An infeed conveyor for piles of pallets stands on legs of 60 x 60 x 3 mm hollow section. Each leg needs a closed lower end that rests on a levelling foot.

Requirements:
- It is joined to the leg's end and must not stand out beyond the leg, where forklifts pass.
- The foot's M16 stem stands on the leg's axis and must be free to rise into the leg as the height is set.
- An M16 nut, 24 mm across flats, is welded underneath and carries the load.
- Load: 3 kN down, from a 270 kg pile set roughly on one pair of legs.
- Dry hall; 180 a year.

This is a small lid in bending: the nut pushes up in the middle and the leg's walls hold the edges. I make it 60 x 60 mm, flush with the leg, with a 17.5 mm hole that clears the M16 stem.

The weakest section runs through the hole, where 42.5 mm of width is left. Taken as a strip between two walls 57 mm apart, it sees 3,000 x 57 / 4 = 43 N m. At 12 mm thick that is 42 MPa, far below the yield of S235, and the plate is thick enough to take the welds of leg and nut.

Laser cutting gives outline and hole in one step. The plate is painted together with the welded leg.

The model, in OpenSCAD:

```openscad
// Leg plate.

$fn = 96;

LEG = 60;
LUG_T = 12;
CLEARANCE = 17.5; // M16
eps = 0.01;

difference() {
    translate([-LEG / 2, -LEG / 2, -LUG_T])
        cube([LEG, LEG, LUG_T]);
    translate([0, 0, -LUG_T - eps])
        cylinder(d = CLEARANCE, h = LUG_T + 2 * eps);
}
```
